- Needed for the lock of a folding walking frame: a fixed post on which a slotted link slides and swivels, and which keeps the link from lifting off.
- All heights are from the top of the steel cross tube that carries it. The tube is 25 mm across with a 1.2 mm wall, and has a 6.5 mm hole in its top and a 5.2 mm hole in line through its floor.
- The link is 2.5 mm thick and has a slot 6.8 mm wide. Its underside runs at about +3 mm, over a washer whose top is at +2.5 mm.
- A second washer, 1.5 mm thick with a 6.7 mm bore, lies on the link. The link needs some free play up and down.
- If the lock is held off while the side is pushed open, the slot's end hits the post with 640 N.
- The tube must not be squashed in fitting.
- Damp rooms; 200,000 a year.

Riveting through both walls of a thin tube would flatten it. So the post's shoulder passes through the top hole and stands on the tube's floor, and the rivet tail pinches that one wall only.

The shoulder is 6.4 mm across, 0.1 mm under the top hole, which therefore steadies it. Its length is 30.3 mm: 23.3 mm from the tube's top down to the floor, then 3, 2.5 and 1.5 mm for gap, link and washer. The lower washer fills only 2.5 mm of the gap, so the link has 0.5 mm of play.

A blow of 640 N acts nearly 5 mm above the top wall. That is 3.1 N·m on a section of 25.7 mm³, or 120 MPa, which headed low-carbon steel carries.

The head is 9 mm wide, enough to hold down the washer's 6.7 mm bore. The tail is 5 mm with a 3.5 mm bore, so it rolls over easily. I have it cold headed in C10C and zinc plated.

The model, in FreeCAD:

```python
"""Guide post, drawn as set in the tube.

z = 0 is the foot of the shoulder, on the tube's floor, 23.3 mm below the top of the tube.
The post is headed with a straight 5 mm tail, which reaches about 3.1 mm past the tube before it is rolled over.
"""

import FreeCAD as App
import Part
from FreeCAD import Vector
from math import sqrt

CLOSE_PLAY = 0.1  # for the fits that carry the lock's load
RIVET_D, RIVET_HEAD_D, RIVET_HEAD_H, RIVET_ROLL_D, RIVET_ROLL_H = 5, 9, 1.5, 7.5, 1
RIVET_BORE = 3.5
RIVET_BORE_IN = 0.5
UPPER_D = 25
UPPER_WALL = 1.2
LINK_T = 2.5
LINK_GAP = 3
WASHER_T = 1.5
POST_HOLE = 6.5
POST_D = POST_HOLE - CLOSE_PLAY
POST_SEAT = UPPER_D / 2 + sqrt((UPPER_D / 2 - UPPER_WALL) ** 2 - (POST_D / 2) ** 2)  # from the tube's crown down to its floor
POST_SHOULDER = POST_SEAT + LINK_GAP + LINK_T + WASHER_T
grip = UPPER_D - POST_SEAT

rise = RIVET_HEAD_H - 0.5
dome = (RIVET_HEAD_D ** 2 / 4 + rise ** 2) / (2 * rise)

head = Part.makeCylinder(RIVET_HEAD_D / 2, RIVET_HEAD_H, Vector(0, 0, POST_SHOULDER)).common(
    Part.makeSphere(dome, Vector(0, 0, POST_SHOULDER + RIVET_HEAD_H - dome))
)
shank = Part.makeCylinder(RIVET_D / 2, grip, Vector(0, 0, -grip))
roll = Part.makeCylinder(RIVET_ROLL_D / 2, RIVET_ROLL_H, Vector(0, 0, -grip - RIVET_ROLL_H))
bottom_edges = [e for e in roll.Edges if e.CenterOfMass.z < -grip - 0.75 * RIVET_ROLL_H]
roll = roll.makeFillet(0.8 * RIVET_ROLL_H, bottom_edges)
bore = Part.makeCylinder(
    RIVET_BORE / 2, grip + RIVET_D, Vector(0, 0, RIVET_BORE_IN - grip), Vector(0, 0, -1)
)

post = Part.makeCylinder(POST_D / 2, POST_SHOULDER)
result = post.multiFuse([head, shank, roll]).cut(bore).removeSplitter()
Part.show(result)
```
